The thermostat and the safety cut-out of a vacuum oven each sense the heated wall with a liquid-filled bulb. The bulb must be exchangeable from the wiring bay below, without disturbing the glass wool round the chamber. This part holds it against the wall. Heights count from the chamber's axis.

- Bulb: 5 mm diameter, 65 mm long, ends chamfered 1 mm. It is pushed up from below and must stop with its middle at 0.
- Two spring clips for 6 mm round stock, 10 mm wide, at +25 and -25 mm, press the part on a flat upright plate.
- At -75 mm a clamp crosses 8 mm off that plate.
- The bay's ceiling has its top at -207.2 mm, is 1.2 mm thick and has a 9 mm hole. Below it, the bulb's 2.5 mm capillary starts to bend at -220.8 mm.
- No wool may get in.
- Wall temperature: about 330 °C at most, an estimate to be tested.
- 800 pieces a year.

A bulb that is changed from below needs a smooth guide through the wool, a stop at the right height and a short path for heat. A thin tube with one end flattened gives all three in one piece.

I use 304 tube, 6 mm outside with a 0.4 mm wall. It stands the heat without rusting, fits the clips and passes 2 mm under the clamp. Its 5.2 mm bore leaves 0.1 mm round the bulb, so the bulb slides but lies close to the warm wall.

The tube is 259.7 mm long. The top 8 mm are pressed flat, 9.2 mm wide, which shuts out the wool. Below that, a 7.2 mm neck narrows from round to flat. The bulb's chamfered nose enters it by 1.2 mm and stops there, with the bulb's middle on the chamber's axis.

The open end comes out 4.8 mm below the ceiling, where a hand can find it. It ends 7.6 mm above the capillary's bend.

CAD program (CadQuery, mm):

```python
"""Bulb pocket. Clamped on the flat upright plate by two spring clips. The bulb slides in from the wiring bay, up to the flattened end. Origin: the mouth."""

import math
import cadquery as cq

SHEET = 1.52
CAB_W = 432
CAB_H = 498
FOOT_H = 15
DECK_Z = FOOT_H + SHEET  # top of the base
TOP_Z = DECK_Z + CAB_H
AXIS_Z = TOP_Z - CAB_W / 2
BORE = 304.8
WALL = 4.76
HALF = BORE / 2 + WALL
LEG_H = 50
PAN_Z = AXIS_Z - HALF - LEG_H  # top of the pan that carries the wool over the wiring bay
RUN = 0.1
BULB_L = 65
BULB_EDGE = 1
POCKET_D = 6
POCKET_WALL = 0.4
POCKET_FLAT = 8
POCKET_MOUTH_Z = PAN_Z - 6
POCKET_NECK = 1.2 * POCKET_D
POCKET_L = AXIS_Z + BULB_L / 2 - BULB_EDGE - 2 * RUN + POCKET_NECK + POCKET_FLAT - POCKET_MOUTH_Z  # the bulb's nose seats in the neck

flat = (math.pi * (POCKET_D - POCKET_WALL) / 2 + POCKET_WALL, 2 * POCKET_WALL)
flat_z = POCKET_L - POCKET_FLAT
neck_z = flat_z - POCKET_NECK


def tube_and_neck(inset):
    """The round tube and the neck that flattens it, drawn in by inset."""
    radius = POCKET_D / 2 - inset
    width, height = [max(side - 2 * inset, RUN) for side in flat]
    reach = (width - height) / 2
    circle = cq.Wire.makeCircle(radius, cq.Vector(0, 0, neck_z), cq.Vector(0, 0, 1))
    outline = (
        cq.Workplane("XY")
        .moveTo(-reach, 0)
        .lineTo(0, 0)
        .lineTo(reach, 0)
        .offset2D(height / 2)
        .val()
    )
    slot = cq.Face.makeFromWires(outline).clean().outerWire()
    slot = slot.moved(cq.Location(cq.Vector(0, 0, flat_z)))
    tube = cq.Workplane("XY").circle(radius).extrude(neck_z)
    neck = cq.Workplane(obj=cq.Solid.makeLoft([circle, slot]))
    return tube, neck


tube, neck = tube_and_neck(0)
bore, throat = tube_and_neck(POCKET_WALL)

result = (
    cq.Workplane("XY", origin=(0, 0, flat_z))
    .slot2D(*flat)
    .extrude(POCKET_FLAT)
    .union(neck)
    .union(tube)
    .cut(bore)
    .cut(throat)
)
```
